In a plasma source, each of two ring-shaped ferrite cores lies in a closed round pocket between two aluminium blocks. This part takes up the space at one end of a core, and holds the core in the middle of the pocket's depth until silicone is poured round it.

- Core with its flat winding: bore 46 mm, outside 73 mm, length 38 mm.
- Pocket: 75 mm across and 43 mm deep, round a 44 mm post. One of these parts lies at each end.
- Ferrite is brittle and must not bear on anything hard.
- The part must stay on the core while the core is put into its pocket.
- The filler enters by a slot in the pocket's side, at half depth. It must reach the core's bore as well as its outside.
- The winding is fed from 290 V, and the blocks are earthed. The pocket reaches about 100 C, an estimate still to be tested.
- 1600 are needed a year, four for each source.

The core leaves 43 - 38 = 5 mm in its pocket, so 2.5 mm at each end. I fill that with soft sheet 3 mm thick. Closing the blocks squeezes it by 0.5 mm, or 17%, and two equal pads centre the core with no hard point on the ferrite.

Silicone stands 100 C and insulates the winding from the earthed block. Adhesive on one face keeps the pad on the winding during assembly. The part has one thickness, so one stroke of a steel-rule die makes it.

The ring is 74.4 mm outside with a 44.6 mm bore. That spans the winding's end from bore to rim, and leaves 0.3 mm all round to the pocket's wall and to the post.

A 12 mm gap cuts through the ring on one side. Turned towards the filling slot, it gives the silicone an open way across the core's end and into its bore.

The part in CadQuery (millimetres):

```python
"""Core pad. Soft and self-adhesive: it bears on the turns, and centres and clamps the core. The filler passes its gap"""

import cadquery as cq

NOSE_D = 44
POCKET_D = 75
PAD_T = 3
PAD_D = POCKET_D - 0.6
PAD_BORE = NOSE_D + 0.6
PAD_GAP = 12


def ring(outer, inner, length):
    return cq.Workplane("XY").circle(outer / 2).circle(inner / 2).extrude(length)


gap = (
    cq.Workplane("XY")
    .center(PAD_D / 2, 0)
    .rect(PAD_D, PAD_GAP)
    .extrude(PAD_T)
)

result = ring(PAD_D, PAD_BORE, PAD_T).cut(gap)
```
